- Holds one eye lens of open-framed field glasses and shades the eye; daylight comes in from the sides.
- Datum: the outer face of the carrying plate, heights towards the eye.
- Plate: 2.5 mm thick, with an M20 x 0.5 hole in a ring 24 mm outside. The cell goes in from the eye's side, by hand.
- Lens: glass, 17 mm diameter, 2.9 mm thick at the edge. Its flat side faces inwards; the side to the eye is hollow across 16 mm, with a flat rim.
- Rays from the lens's edge are poor and should be masked.
- Room: 3 mm outwards, 4 mm inwards. The second cell is 62 mm away, and the nose needs 25 mm between them.
- The glasses may be laid down on this end.
- 1,000 a year.

The lens is held by a lip rolled over its rim, so the cell is turned from malleable C260 rather than free-cutting brass. The lip is 0.4 mm thick and covers 0.5 mm, just the lens's flat rim. The bore leaves 0.05 mm around the glass.

Behind the lens a 0.6 mm wall with a 6 mm hole is both seat and stop. The spigot has 1.4 mm of M20 thread, nearly three turns, between a relief and an end chamfer.

To shade the eye the cell spreads into a 32 mm disc, which leaves 30 mm for the nose. A 22 mm hub holds it 0.8 mm off the plate. Eleven 60 degree grooves, 0.25 mm deep, break up reflections, and the whole cell is blackened.

The disc's rim stands 2 mm out, 0.4 mm beyond the glass, so the lens stays off the table. Its edge has 180 knurled furrows for the fingers.

The part in FreeCAD (millimetres):

```python
"""Eyepiece cell."""

import math

import FreeCAD as App
import Part
from FreeCAD import Vector

PLATE = 2.5
OCULAR_THREAD = 20
BREAK = 0.15  # on turned edges
OCULAR_LENS = 17
OCULAR_EDGE = 2.9
LENS_PLAY, LIP, LIP_OVER = 0.05, 0.4, 0.5
RELIEF_W, RELIEF = 1.1, 0.35
SPIGOT = PLATE + RELIEF  # its chamfer stands beyond the ring
DISC_D, DISC_BACK, DISC_FACE, DISC_RIM, RIM_W = 32, 0.8, 1.6, 2, 0.8
HUB_D, HOLLOW_D = 22, 16
STOP_D, STOP_T = 6, 0.6
GROOVES, GROOVE_R, GROOVE_PITCH, GROOVE = 11, 9.7, 0.45, 0.25  # 60 degree vees
KNURLS, KNURL = 180, 0.15
OCULAR_SEAT = DISC_FACE - OCULAR_EDGE
AXIS = Vector(0, 0, 1)


def polyline(points):
    """The edges through (radius, height) points."""
    return Part.makePolygon([Vector(r, 0, z) for r, z in points]).Edges


def knurl(diameter, height):
    """The furrows of a straight knurl."""
    r = diameter / 2
    corners = [(r + KNURL, 0), (r, KNURL), (r - KNURL, 0), (r, -KNURL), (r + KNURL, 0)]
    square = Part.Face(Part.makePolygon([Vector(x, y, 0) for x, y in corners]))
    furrow = square.extrude(Vector(0, 0, height))
    return [furrow.rotated(Vector(), AXIS, i * 360 / KNURLS) for i in range(KNURLS)]


bore, thread, rim = OCULAR_LENS / 2 + LENS_PLAY, OCULAR_THREAD / 2, DISC_D / 2

half_width = GROOVE * math.tan(math.radians(30))
vees = []
for i in reversed(range(GROOVES)):
    r = GROOVE_R + i * GROOVE_PITCH
    vees += [(r + half_width, DISC_FACE), (r, DISC_FACE - GROOVE), (r - half_width, DISC_FACE)]

outside = [
    (HOLLOW_D / 2, -SPIGOT), (thread - RELIEF, -SPIGOT), (thread, -PLATE), (thread, -RELIEF_W),
    (thread - RELIEF, -RELIEF_W), (thread - RELIEF, 0), (HUB_D / 2, 0), (HUB_D / 2, DISC_BACK),
    (rim - BREAK, DISC_BACK), (rim, DISC_BACK + BREAK), (rim, DISC_RIM - BREAK), (rim - BREAK, DISC_RIM),
    (rim - RIM_W, DISC_RIM), (rim - RIM_W, DISC_FACE),
    *vees,
    (bore + LIP, DISC_FACE),
]

# The lip as burnished over the lens
inner = OCULAR_LENS / 2 - LIP_OVER
bend = LIP * math.sqrt(0.5)
lip = Part.Arc(
    Vector(bore + LIP, 0, DISC_FACE),
    Vector(bore + bend, 0, DISC_FACE + bend),
    Vector(bore, 0, DISC_FACE + LIP),
).toShape()

inside = [
    (bore, DISC_FACE + LIP), (inner, DISC_FACE + LIP), (inner, DISC_FACE),
    (bore, DISC_FACE), (bore, OCULAR_SEAT), (STOP_D / 2, OCULAR_SEAT), (STOP_D / 2, OCULAR_SEAT - STOP_T),
    (HOLLOW_D / 2, OCULAR_SEAT - STOP_T), (HOLLOW_D / 2, -SPIGOT),
]

section = Part.Face(Part.Wire([*polyline(outside), lip, *polyline(inside)]))

# The first furrow removes the seam of the rim; the cell then turns by half a pitch
cell = section.revolve(Vector(), AXIS, 360).cut(Part.makeCompound(knurl(DISC_D, DISC_RIM)))

result = cell.rotated(Vector(), AXIS, 180 / KNURLS)
Part.show(result)
```
